A cart's gearbox hangs on the axle, and an arm keeps it from turning. The arm's eye is held in a fork on the frame by one removable pin.

- The fork has two 12 mm plates with reamed 25 mm holes, 74 mm over their outer faces. It is welded and painted, so it may come out more than a millimetre wider.
- The eye has a rubber bush, 40 mm wide with a 25 mm bore, midway between the plates.
- The arm pulls with up to 7 kN across the pin, in either direction. There is no load along it.
- A fitter must get the pin out with hand tools when the gearbox is changed.
- Dust and some damp; 20 a year.

The pin needs a head at one end and something removable at the other. It is turned from C45 bar and zinc plated. The shank is 24.94 mm across, which slides through the 25 mm holes, and the head is 32 mm across and 5 thick.

A standard circlip holds the far end. Its groove, 23.9 mm in diameter and 1.3 wide, begins 76.1 mm from the head, about 2 mm beyond the nominal fork. Shim rings fill what the paint and welding leave, so the pin fits a fork that came out wide and doesn't rattle in a narrow one. The tip extends 4.6 mm past the groove and is chamfered.

Strength isn't critical. Taken as a point load between plates 62 mm apart, 7 kN makes 109 N m, or about 71 MPa. Shear in the two planes is 7 MPa.

CAD program (CadQuery, mm):

```python
"""Torque pin."""

import cadquery as cq

PLATE = 12
ARM_W = 40
ARM_ROOM = 5
TORQUE_PIN = 25


def turned(profile):
    """A solid of revolution about z through the points (radius, z)."""
    return cq.Workplane("XZ").polyline(profile).close().revolve(360, (0, 0, 0), (0, 1, 0))


CIRCLIP = {25: (23.9, 1.2, 1.3)}  # DIN 471: groove, ring's thickness, groove's width
TORQUE_FORK = ARM_W + 2 * (ARM_ROOM + PLATE)
TORQUE_SHIM, TORQUE_SHIMS = (35, TORQUE_PIN, 1), 2  # DIN 988, behind the circlip; as many are fitted as the welded, painted fork leaves room for
TORQUE_GRIP = TORQUE_FORK + TORQUE_SHIMS * TORQUE_SHIM[2]
PIN_HEAD, PIN_TAIL = 5, 6


def pin_profile(d, grip):
    """A headed pin from its tip at the top; the head bears on z = 0."""
    r, head = d / 2 - 0.03, d / 2 + 3.5
    return [(r - 1, grip + PIN_TAIL), (r, grip + PIN_TAIL - 1), (r, 0), (head, 0), (head, -PIN_HEAD)]


d = TORQUE_PIN
grip = TORQUE_GRIP

groove, _, width = CIRCLIP[d]
pin = turned([(0, grip + PIN_TAIL), *pin_profile(d, grip), (0, -PIN_HEAD)])
ring = cq.Workplane("XY").workplane(offset=grip + 0.1).circle(d).circle(groove / 2).extrude(width)

result = pin.cut(ring)
```
